The tail of a wooden toy walker needs something to stand on at the rear of its body box. Take the middle of this part as datum.

Two side plates, 2.5 mm thick and 19 mm apart, each offer an 8.25 x 2.75 mm slot level with the datum, its long side upright. The tail is a 2.5 mm plate on the centre plane, standing square to this part's rear face. Its root carries a split tab, 8 mm wide and 2.3 mm long, at the datum, and an outer tab above and below, each starting 9.75 mm from the datum.

A child may push up or down on the tail's tip, 116 mm behind as the walker stands, with the weight of the 80 g walker: 0.78 N x 116 mm = 90 N mm. The kit carries one kind of loose screw only, 2.3 x 7 mm with a 4.4 mm head, and no glue. It must come apart again. Yearly need: 20,000.

The tail wants to lever itself off this piece, so height matters more than anything. The piece is a 25 x 19 mm rectangle of 2.5 mm plywood, laser cut.

A slot of 8.25 x 2.75 mm in the middle takes the tail's split tab; the screw's head bridges it from the front. Notches 3 mm deep in the upper and lower edges take the outer tabs and keep the tail from twisting. The tail's root bears on wood up to 9.5 mm from the screw, so 90 N mm pulls the screw with about 9.5 N.

Each side has its own tab, 8 mm wide, with a 1.6 mm slit in which a screw through the plate's slot cuts its thread. The tab is 2.3 mm long, 0.2 mm short of the plate's outside, so that the head pulls on the plate. The slit ends 0.5 mm beyond the screw's tip and leaves 3.1 mm of wood to the middle slot.

The part in CadQuery (millimetres):

```python
"""Tail bulkhead, drawn flat about its middle: +x is up, y runs from side plate to side plate, +z points to the tail."""

import cadquery as cq

PLY = 2.5
TAB_W, TAB_PLAY = 8, 0.25
SLOT_W = PLY + TAB_PLAY
LEAD_IN = 0.3  # on the corners of tabs
SPLIT_TAB_L = PLY - 0.2  # short, so that the screw's head bears on the plate
SLIT_W, SLIT_R = 1.6, 0.5  # the screw bites in both cheeks
SCREW_L = 7
SLIT_L = SCREW_L + 0.3  # ends 0.5 beyond the screw
GAP = 19  # between the side plates
TAIL_H = 25
NOTCH_DEPTH = 3  # for the tail's outer tabs

height = TAIL_H
width = GAP + 2 * SPLIT_TAB_L  # over the tabs

# Both tabs, as one strip across the plate
tabs = cq.Workplane("XY").box(TAB_W, width, PLY).edges("|Z").chamfer(LEAD_IN)

# The screw's slit in the split tab at +y
slit = (
    cq.Workplane("XY")
    .box(SLIT_W, SLIT_L, PLY)
    .edges("|Z")
    .edges("<Y")
    .fillet(SLIT_R)
    .translate((0, width / 2 - SLIT_L / 2, 0))
)

slot = cq.Workplane("XY").box(TAB_W + TAB_PLAY, SLOT_W, PLY)
notches = cq.Workplane("XY").rarray(height, 1, 2, 1).box(2 * NOTCH_DEPTH, SLOT_W, PLY)

result = (
    cq.Workplane("XY")
    .box(height, GAP, PLY)
    .union(tabs)
    .cut(slit)
    .cut(slit.mirror("XZ"))
    .cut(slot)
    .cut(notches)
)
```
